Front half of a 72 mm ball-shaped camera head; it carries the window and two circuit boards. Origin at the ball's centre, x right, y up, z forward.
- Rear shell: meets at z 0; joined at (±25, −13.5) and (0, 28.4), on faces at z 7.
- Window: 40 mm cap, flush, rim seated at z 28. Its four catches hook at z 23 behind an 18.3 radius; the one at the bottom is 4 mm wide.
- Infrared board: front face z 21; holes at radius 21.7, at 75° and 270°.
- Main board: front face z 12.2; holes at (±18.7, 15) and (±17, −18).
- Tilt bearings on the x axis: bodies 8.4 mm square, from x ±21 to ±25.2.
- Opening below for a yoke: 17 mm radius about the y axis. Its front end is a tilt stop and takes 48 N.
- 50 N pressed on top. 100,000 a year.

All fittings face backward, so the mould opens along z without slides: the cavity forms the ball and the window's seat, the core all the rest. The part is white ABS.

The wall is about 2.3 mm at the joint, where it carries the lip, thins to 1.9 mm at z 5.4 and grows again to about 2.3 mm near the window. There the bearing seats have roots of about 1.4 mm, some 0.6 of the wall, which keeps sink marks off the visible face.

Each seat is a thin U, 8.5 mm wide, that takes half of a square bearing body; the rear shell takes the other half. No separate bearing caps are needed.

Both boards screw on from behind, onto 4.4 mm posts. Their heights set the distances to the window.

The window lies on a ledge with 0.15 mm round its edge, and its catches hook behind a collar. Two ribs leave a 4.3 mm gap for the narrow catch, so the window fits one way only. A lip 2 mm deep centres the rear shell.

The model, in CadQuery:

```python
"""Front shell."""

import math
import cadquery as cq

BALL_R = 36
WINDOW_R = 20
THROAT_R = 17  # the opening under the ball
WALL, PLATE, RIB = 1.8, 1.6, 1.1
DRAFT = 0.75  # ribs and screw holes; round posts take one degree, the bearing seats half a degree
SLOPE, POST_SLOPE = math.tan(math.radians(DRAFT)), math.tan(math.radians(1))
LIP_H, LIP_T, FIT, LIP_PLAY = 2, 1, 0.1, 0.15
LEAD_IN, ROOT_R = 0.3, 0.4
SCREW_L = 6
PILOT_D = 1.6
BOSS_D = 4.4
BOARD_T = 1.2
SHAFT_L = 10
FLATS_L = 6
TILT_MOTOR_X = 15
SHOULDER_X = TILT_MOTOR_X + SHAFT_L - FLATS_L
TRUNNION_X, TRUNNION_D, TRUNNION_L = SHOULDER_X + 2 * FIT, 8.4, 6
SADDLE_X = TRUNNION_X + WALL + FIT
CHEEK_Y = (TRUNNION_D + FIT) / 2
SADDLE_T, SADDLE_DRAFT = 1, 0.5  # at the tip; their roots are 0.6 of the ball's wall
INNER_R, SWELL = BALL_R - WALL, 0.7  # each shell's wall thickens by so much toward its pole, where the saddles and bosses stand
HEAD_LIP_R = BALL_R - LIP_T - LIP_PLAY
HEAD_LIP_IN = HEAD_LIP_R - LIP_T - FIT
HEAD_SCREWS, HEAD_SEAT_Z = [(25, -13.5), (-25, -13.5), (0, 28.4)], 7
LEDGE_Z = 28
LEDGE_R = 18.3
CATCH_Z = 23
CLIP_R = 18
CLIP_T = 0.95
KEY_CLIP_W = 4
MAIN_Z = 11
MAIN_FACE = MAIN_Z + BOARD_T
MAIN_HOLES = [(18.7, 15), (-18.7, 15), (17, -18), (-17, -18)]
RING_FACE = 21
RING_HOLE_R, RING_HOLE_ANGLES = 21.7, (75, 270)  # not opposite, so that the board fits one way only


def polar(r, angle):
    return r * math.cos(math.radians(angle)), r * math.sin(math.radians(angle))


def leg(hypotenuse, other):
    return math.sqrt(hypotenuse**2 - other**2)


def lift(points, z):
    return [(x, y, z) for x, y in points]


RING_HOLES = [polar(RING_HOLE_R, a) for a in RING_HOLE_ANGLES]


def turned(*points):
    """A round body from half its section, as (radius, z)."""
    return cq.Workplane("XZ").polyline(points).close().revolve(360, (0, 0, 0), (0, 1, 0))


def post(d, length, slope=POST_SLOPE):
    """A drafted post, d across at its tip on z = 0, with its root at z = length."""
    return turned((0, 0), (d / 2, 0), (d / 2 + length * slope, length), (0, length))


def pilot(depth, d=PILOT_D):
    """The hole for a thread-forming screw, with its lead-in on z = 0."""
    return turned((0, 0), (d / 2 + LEAD_IN, 0), (d / 2, LEAD_IN), (d / 2 - depth * SLOPE, depth), (0, depth))


def rib(x0, x1, y0, y1, tip, root):
    """A drafted rib, of these sizes at its tip."""
    grow = 2 * abs(root - tip) * SLOPE
    return (
        cq.Workplane("XY", origin=((x0 + x1) / 2, (y0 + y1) / 2, root))
        .rect(abs(x1 - x0) + grow, abs(y1 - y0) + grow)
        .extrude(tip - root, taper=DRAFT)
    )


def saddles(root):
    """Two seats on the tilt axis, each a thin U of two cheeks and a lower cross wall, from the parting to root."""
    slope = math.tan(math.radians(SADDLE_DRAFT))
    grow = root * slope
    block_x = SADDLE_X - grow + BALL_R / 4
    pair = (
        cq.Workplane(cq.Plane((0, 0, root), (1, 0, 0), (0, 0, -1)))
        .pushPoints([(block_x, 0), (-block_x, 0)])
        .rect(BALL_R / 2, 2 * (CHEEK_Y + SADDLE_T + grow))
        .extrude(root, taper=SADDLE_DRAFT)
    )
    notch_x = SADDLE_X + SADDLE_T + BALL_R / 2
    notch = (
        cq.Sketch()
        .push([(notch_x, 0), (-notch_x, 0)])
        .rect(BALL_R, 2 * CHEEK_Y)
        .reset()
        .vertices()
        .fillet(ROOT_R + grow)
    )
    pair = pair.cut(cq.Workplane("XY").placeSketch(notch).extrude(root, taper=SADDLE_DRAFT))
    # the cross wall is lower between the cheeks
    top_y = CHEEK_Y - CHEEK_Y * slope
    pair = pair.cut(
        cq.Workplane("YZ")
        .polyline([(-CHEEK_Y, 0), (CHEEK_Y, 0), (top_y, CHEEK_Y), (-top_y, CHEEK_Y)])
        .close()
        .extrude(SADDLE_X + 3, both=True)
    )
    # beyond the trunnions the cheeks fall away to the wall
    for side in (1, -1):
        pair = pair.cut(
            cq.Workplane("XZ")
            .polyline([(side * (SADDLE_X + TRUNNION_L), 0), (side * 2 * BALL_R, 0), (side * 2 * BALL_R, BALL_R)])
            .close()
            .extrude(2 * CHEEK_Y, both=True)
        )
    return pair


def front_throat():
    """The round front end of the opening under the ball, which is the lower tilt stop."""
    return (
        cq.Workplane("XZ", origin=(0, 8 - BALL_R, 0))
        .moveTo(-THROAT_R, -THROAT_R)
        .lineTo(THROAT_R, -THROAT_R)
        .lineTo(THROAT_R, 0)
        .threePointArc((0, THROAT_R), (-THROAT_R, 0))
        .close()
        .extrude(BALL_R)
    )


lip_in, seat_r, under = HEAD_LIP_IN, WINDOW_R + LIP_PLAY, LEDGE_Z - PLATE
mouth, heel = (seat_r, leg(BALL_R, seat_r)), (lip_in - FIT, leg(INNER_R, lip_in - FIT) - SWELL)
shoulder = (leg(INNER_R, under + SWELL), under)
inner_x, inner_z = polar(INNER_R, 30)

fittings = saddles(BALL_R - 4)
for place in lift(HEAD_SCREWS, HEAD_SEAT_Z) + lift(MAIN_HOLES, MAIN_FACE) + lift(RING_HOLES, RING_FACE):
    fittings = fittings.union(post(BOSS_D, BALL_R / 2).translate(place))
fittings = fittings.intersect(cq.Workplane("XY").sphere(BALL_R - WALL / 2))
fittings = fittings.cut(cq.Workplane("XY", origin=(0, 0, LEDGE_Z - PLATE / 2)).circle(BALL_R).extrude(BALL_R))

shell = (
    cq.Workplane("XZ")
    .moveTo(*heel)
    # lip
    .lineTo(lip_in, -LIP_H)
    .lineTo(HEAD_LIP_R - FIT / 2, -LIP_H)
    .lineTo(HEAD_LIP_R, 0)
    .lineTo(BALL_R, 0)
    .threePointArc(polar(BALL_R, 30), mouth)
    # the window's ledge and collar
    .lineTo(seat_r, LEDGE_Z)
    .lineTo(LEDGE_R + FIT, LEDGE_Z)
    .lineTo(LEDGE_R, CATCH_Z)
    .lineTo(LEDGE_R + RIB + 0.2, CATCH_Z)
    .lineTo(LEDGE_R + RIB + 0.3, under)
    .lineTo(*shoulder)
    .threePointArc((inner_x, inner_z - SWELL), heel)
    .close()
    .revolve(360, (0, 0, 0), (0, 1, 0))
    .union(fittings)
)
for side in (1, -1):  # the window's narrow clip goes between these
    shell = shell.union(
        rib(side * (KEY_CLIP_W / 2 + 0.15), side * (KEY_CLIP_W / 2 + 0.15 + RIB), -LEDGE_R - 0.5, -CLIP_R + CLIP_T, LEDGE_Z - 1, CATCH_Z)
    )
for holes, tip, depth in ((HEAD_SCREWS, HEAD_SEAT_Z, 11), (MAIN_HOLES, MAIN_FACE, 11), (RING_HOLES, RING_FACE, SCREW_L - 0.6)):
    for place in lift(holes, tip):
        shell = shell.cut(pilot(depth).translate(place))
shell = shell.cut(front_throat())

result = shell
```
